Two ports in the top of an electron microscope's airlock take a gauge or a purge line when wanted, and at other times each is shut by a closure that fingers can undo without tools; that makes 120 a year. Each port is an M10 × 1 thread, 8 mm deep in a hole of 10 mm, and round it the flat top face has a groove from 15.5 to 19.5 mm across and 1.15 mm deep, in which an O-ring of 1.5 mm cord lies. The airlock is pumped out many times a day, and air then pushes the closure inward with at most 299 mm² × 0.101 MPa = 30 N.

Air pressure helps to keep this closure shut, so the thread only has to squeeze the ring. The cap is turned from free-cutting 303 stainless, which does not rust in the damp air let in at each change. Its shoulder is 22 mm across and covers the groove by 1.25 mm all round. It comes down metal to metal and squeezes the cord by 0.35 mm, or 23%, however hard the user turns.

The M10 × 1 thread is 6 mm long. Above it a 2 mm relief, 8.4 mm across, lets the shoulder reach the face, and the tip stops 2 mm short of the hole's floor. The grip is 27 mm across and sits on a 12 mm high neck, so fingertips can get round its edge clear of the airlock. Its top edge is bevelled.

The part in CadQuery (millimetres):

```python
"""Port cap. Shuts a gauge or purge port of the lock."""

import cadquery as cq

FINE = 1


def relief(d, pitch=FINE):
    """The diameter of the groove in which an outside thread runs out."""
    return round(d - 1.6 * pitch, 1)


# (radius, z)
profile = [
    (0, -8),
    (10 / 2 - 0.7, -8),
    (10 / 2, -8 + 0.7),
    (10 / 2, -2),
    (relief(10) / 2, -2),
    (relief(10) / 2, 0),
    (22 / 2, 0),
    (22 / 2, 12),
    (27 / 2, 12),
    (27 / 2, 19),
    (24 / 2, 21),
    (0, 21),
]

result = cq.Workplane("XZ").polyline(profile).close().revolve(360, (0, 0, 0), (0, 1, 0))
```
